Under the robot's deck, two 16 mm shafts are turned by links from an actuator that stands on top. When the robot leans on its parking struts, a link pulls its shaft upward with up to 1.4 kN at this part. The shafts run in bushes far out at the sides and would bow in the middle. Design the part that steadies them there and carries the pull back to the actuator's foot; one stands on each side of the cranks.

With y from the axle and z from the floor, the shafts lie at y ±85, z 195. The deck's underside is at z 440. M4 screws come down through it at y −10 and 45, and reach 10 mm below it. A motor's end, 60 in diameter, enters the part's plane at y −96, z 370. Annual need: 200.

The pull and its reaction should close in one flat piece, so I cut a frame from 8 mm 6061 plate. A lower beam, 34 mm high, holds both shafts. Two legs about 18 mm wide lean in to a 25 mm top bar under the deck. The front shaft lies 63 mm ahead of the forward leg's top, so even without the other leg's help that leg sees 1.4 kN × 63 mm on 446 mm³, about 200 MPa, below the alloy's yield. The forward leg passes the motor's end with 17 mm to spare.

The shaft holes are 16.5 mm. The bushes remain the true bearings, and the web catches a shaft only once it bows by a quarter of a millimetre, so four holes needn't line up exactly.

The outline is laser-cut, with 6 mm corner radii. Shaft holes and the two M4 threads in the top edge are then made in a jig. Eight millimetres of thickness leaves 2 mm of metal beside each thread.

The model, in CadQuery:

```python
"""Web."""

import cadquery as cq

CHEEK_T = 8
DECK_Z = 440
WEB_X, WEB_TOP = 32, (-24, 57)
ACTUATOR_SCREWS = [(x, y) for x in (-WEB_X, WEB_X) for y in (-10, 45)]
PARK_Y = 85
PARK_Z = 195
PARK_D = 16
PITCH = {3: 0.5, 4: 0.7, 5: 0.8, 6: 1, 8: 1.25, 12: 1.75, 16: 2}


def tapped(body, plane, points, d, depth):
    """Blind tapped holes, drilled three pitches deeper than the thread."""
    return (
        body.copyWorkplane(plane)
        .pushPoints(points)
        .hole(d, depth)
        .pushPoints(points)
        .hole(round(d - PITCH[d], 1), depth + 3 * PITCH[d])
    )


def make_web():
    """It steadies both cross shafts beside their cranks, and leads the links' pull back into the actuator's foot."""
    foot = PARK_Y + 18
    web = (
        cq.Workplane("YZ")
        .polyline([(-foot, PARK_Z - 17), (foot, PARK_Z - 17), (foot, PARK_Z + 5), (WEB_TOP[1], DECK_Z), (WEB_TOP[0], DECK_Z), (-foot, PARK_Z + 5)])
        .close()
        .polyline([(-80, PARK_Z + 17), (80, PARK_Z + 17), (44, DECK_Z - 25), (-13, DECK_Z - 25)])
        .close()
        .extrude(CHEEK_T)
        .edges("|X")
        .fillet(6)
    )
    shaft_holes = (
        cq.Workplane("YZ")
        .pushPoints([(s * PARK_Y, PARK_Z) for s in (-1, 1)])
        .circle((PARK_D + 0.5) / 2)
        .extrude(CHEEK_T)
    )
    web = web.cut(shaft_holes)
    deck = cq.Workplane("XY", origin=(0, 0, DECK_Z))
    return tapped(web, deck, [(CHEEK_T / 2, y) for x, y in ACTUATOR_SCREWS if x > 0], 4, 12)


result = make_web()
```
